Behind an access hole in a honey tank's outer wall lie 230 V connections, and splashes must be kept out when its cover is on. The wall is a cylinder of 300 mm outside radius with an 80 mm hole. The cover is a plate 120 mm across, rolled to the same curve. Measured from the hole's centre, six closed-end M4 rivet nuts lie on a 104 mm circle, the first level with the centre. Their 9 mm heads stand 1 mm above the wall, and the cover is screwed down metal to metal on them. Design the seal that fills what is left between cover and wall. It stays in place when the cover comes off, meets wash water outside and air of up to 70 °C inside, and is needed 200 times a year.

The nut heads fix the gap at 1.0 mm however hard the screws are turned, so the seal must be soft and thicker than that. Closed-cell EPDM foam of 1.5 mm is squeezed by 0.5 / 1.5 = 33%. It takes the warmth and does not soak up water.

It is cut in one piece from self-adhesive sheet, stuck to the cover and laid into its curve, so there is no joint to leak.

The outside follows the 120 mm cover and the bore the 80 mm hole. Six 10 mm holes clear the 9 mm heads, so that no foam is trapped where metal must touch metal. Between those holes and the bore an unbroken band remains, 52 − 5 − 40 = 7 mm wide. Water that creeps in past a screw still has to cross it. Outside the holes 3 mm is left.

CAD program (FreeCAD, mm):

```python
"""Service gasket, drawn unsqueezed. The origin is on the tank's axis, level with the hole's centre; the hole faces -Y, and Z is up."""

import math
import FreeCAD as App
import Part
from FreeCAD import Vector

SHELL_R = 300
SERVICE_HOLE = 80
SERVICE_D, SPONGE_T = 120, 1.5  # its screwed cover and sponge gasket
SERVICE_BOLTS = [(52 * math.cos(math.radians(a)), 52 * math.sin(math.radians(a))) for a in range(0, 360, 60)]
NUT_HEAD = 9
NUT_HEAD_T = 1
SEAT_R, SPONGE_HOLE = SHELL_R + NUT_HEAD_T, NUT_HEAD + 1


def radial(angle, r, z):
    """A place on the tank: x to the right, y up, z outward."""
    turn = App.Placement(Vector(0, 0, 0), App.Rotation(Vector(0, 0, 1), angle))
    return turn * App.Placement(Vector(0, -r, z), App.Rotation(Vector(1, 0, 0), 90))


def pipe(d, wall, length, base):
    return Part.makeCylinder(d / 2, length, base).cut(Part.makeCylinder(d / 2 - wall, length, base))


SERVICE_SCREWS = [(math.degrees(x / SHELL_R), y) for x, y in SERVICE_BOLTS]
outer = SEAT_R
t = SPONGE_T
screw_hole = SPONGE_HOLE
bore = SERVICE_HOLE

ellipse = Part.Ellipse(
    Vector(0, 0, SERVICE_D / 2),
    Vector(outer * math.sin(SERVICE_D / 2 / outer), 0, 0),
    Vector(0, 0, 0),
)
outline = Part.Face(Part.Wire(ellipse.toShape())).extrude(Vector(0, -2 * outer, 0))
disc = pipe(2 * outer, t, 2 * SERVICE_D, Vector(0, 0, -SERVICE_D)).common(outline)
disc = disc.cut(Part.makeCylinder(bore / 2, 2 * outer, Vector(0, 0, 0), Vector(0, -1, 0)))
for a, z in SERVICE_SCREWS:
    hole = Part.makeCylinder(screw_hole / 2, 10)
    hole.Placement = radial(a, outer - 5, z)
    disc = disc.cut(hole)

result = disc
Part.show(result)
```
